- Job: cover the rear of a small tilting camera case, inside a drone's nose.
- Datum: centre of the case's rear face. The face is 19 wide and 11 high with 2.2 mm corners. The opening inside its walls is 16.9 x 8.9.
- Two bosses, 3 mm across and level with the rear face, stand at x ±6.2 on the middle line. They are bored for 1.4 mm thread-forming screws.
- A flat ribbon, 0.2 thick, leaves the module at the centre. Its neck needs a gap of 7 mm. Its end is wider than that and is already fitted when this part goes on.
- The case tilts through 90°, and the ribbon flexes with it. No other load.
- 100,000 a year.

The ribbon decides the shape. Its end cannot pass a closed slot of neck width, so the notch is 7 mm wide and open at the lower edge. The lid slips over the neck sideways. The notch runs to 0.8 mm above the middle, so the ribbon leaves straight.

The rest is a flat ABS plate, 1.05 mm thick, with the outline of the case. Two ribs, 12 mm long and 1 mm high, drop inside the case's upper and lower walls with 0.1 mm to spare and locate it up and down while the screws go in. Sideways they leave it about 1.7 mm free each way, until they meet the opening's rounded corners, and the two screws place it. The notch cuts the lower rib into two short stubs, which still locate. Screw holes are 1.6 mm, free for a 1.4 mm thread.

All features face along one direction, so a simple two-part mould makes it.

CAD program (OpenSCAD, mm):

```openscad
// Camera back. The origin lies inside the case, 2 mm ahead of the centre of its rear face, which is at z = -2; z points forward into the case, and y up.

$fn = 96;

SMALL_WALL = 1.05;
CAMERA_W = 19;
CAMERA_H = 11;
CAMERA_BACK = -2;
CAMERA_R = 2.2;
CAMERA_SCREW_X = 6.2;
BOARD_HOLE = 1.6;
eps = 0.01;

// The plate, its walls drafted in by 0.05 towards the rear face.
module plate() {
    hull()
        for (x = [-1, 1], y = [-1, 1])
            translate([x * (CAMERA_W / 2 - CAMERA_R), y * (CAMERA_H / 2 - CAMERA_R), CAMERA_BACK - SMALL_WALL])
                cylinder(h = SMALL_WALL, r1 = CAMERA_R - 0.05, r2 = CAMERA_R);
}

module ribs() {
    for (y = [-1, 1])
        translate([-6, y * (CAMERA_H - 3 * SMALL_WALL - 0.2) / 2 - SMALL_WALL / 2, CAMERA_BACK - eps])
            cube([12, SMALL_WALL, 1 + eps]);
}

module openings() {
    // open at the edge, since the ribbon's end is wider than its neck
    translate([0, 0.8 - CAMERA_H / 2])
        offset(r = 0.8)
            square([7 - 2 * 0.8, CAMERA_H - 2 * 0.8], center = true);
    for (x = [-1, 1])
        translate([x * CAMERA_SCREW_X, 0])
            circle(d = BOARD_HOLE);
}

module camera_back() {
    difference() {
        union() {
            plate();
            ribs();
        }
        translate([0, 0, CAMERA_BACK - SMALL_WALL - eps])
            linear_extrude(height = 2 * (SMALL_WALL + eps))
                openings();
    }
}

camera_back();
```
